Pointer for the hundredths scale of a dial gauge. It turns once for each millimetre of spindle travel, up to 300 turns a second when the spindle is let go, so its inertia matters most.

Heights are from the hub's seat, on which the pointer's back rests:
- Hub: 2 mm spigot, 3.2 mm seat.
- Scale: ticks from radius 29.5 to 35.7, on a dial 2.4 mm below the seat. The tip must lie over the ticks.
- A second pointer turns underneath, 1.5 mm below, out to radius 20.
- The domed crystal is 1.5 mm above at the centre, 1.1 mm at radius 21 and only 0.5 mm at radius 34. End play and tolerances use up some of this.
- Dark against a light dial, readable to a fifth of a division (2.1 mm each).
- 3,000 a year.

Inertia and a low crystal shape this hand. It is cut by laser from 0.2 mm aluminium 5052. The blade tapers from 1.3 mm at the centre to 0.3 mm at the tip, 34 mm out, and has no tail. Its inertia is about 0.0039 kg·mm². At one turn a millimetre that acts as 0.15 kg on the spindle; brass would make it nearly half a kilogram.

A flat hand would pass the crystal by only 0.3 mm at its tip. The blade is therefore bent 5° toward the dial at radius 21, just beyond the other pointer. The tip drops 1.1 mm. It then clears the crystal by 1.5 mm and the dial by 1.3 mm, which also brings it closer to the ticks for reading. The closest place is now the bend, with 0.9 mm.

A 4.4 mm eye with a 2.2 mm hole goes over the hub's spigot. The hand is bent first, then painted black.

The part in OpenSCAD (millimetres):

```openscad
// Long hand.

$fn = 96;

PIVOT = 1;
HAND_EYE = 4.4;
HAND_ROOT = 1.3;
HAND_TIP = 0.3;
LONG_T = 0.2;
LONG_HAND = 34;
// beyond the short hand, the long one is bent toward the dial, clear of the crystal
LONG_KNEE = 21;
LONG_DIP = 5;
LONG_KNEE_R = 0.5;
HAND_FRONT = 1.2;
HAND_PLAY = 0.2;
LONG_HUB = [PIVOT, 2, 3.2, HAND_FRONT - LONG_T];

module hand(length, thickness, hole) {
    linear_extrude(thickness)
        difference() {
            union() {
                circle(d = HAND_EYE);
                polygon([
                    [HAND_ROOT / 2, 0],
                    [HAND_TIP / 2, length],
                    [-HAND_TIP / 2, length],
                    [-HAND_ROOT / 2, 0]
                ]);
            }
            circle(d = hole);
        }
}

run = LONG_HAND - LONG_KNEE + 1;
drop = run * tan(LONG_DIP);

// Point on the bend, at an angle from its start.
function knee(radius, angle) = [
    LONG_KNEE - LONG_KNEE_R * tan(LONG_DIP / 2) + radius * sin(angle),
    -LONG_KNEE_R + radius * cos(angle)
];

outer_r = LONG_KNEE_R + LONG_T;
knee_steps = 4;

module side() {
    rotate([90, 0, 90])
        linear_extrude(2 * HAND_EYE, center = true)
            polygon([
                [-HAND_EYE, 0],
                for (i = [0 : knee_steps]) knee(LONG_KNEE_R, LONG_DIP * i / knee_steps),
                [LONG_KNEE + run, -drop],
                [LONG_KNEE + run + LONG_T * sin(LONG_DIP), -drop + LONG_T * cos(LONG_DIP)],
                for (i = [knee_steps : -1 : 0]) knee(outer_r, LONG_DIP * i / knee_steps),
                [-HAND_EYE, LONG_T]
            ]);
}

intersection() {
    // taller than the side profile, which sets both faces
    translate([0, 0, -drop])
        hand(LONG_HAND, drop + 2 * LONG_T, LONG_HUB[1] + HAND_PLAY);
    side();
}
```
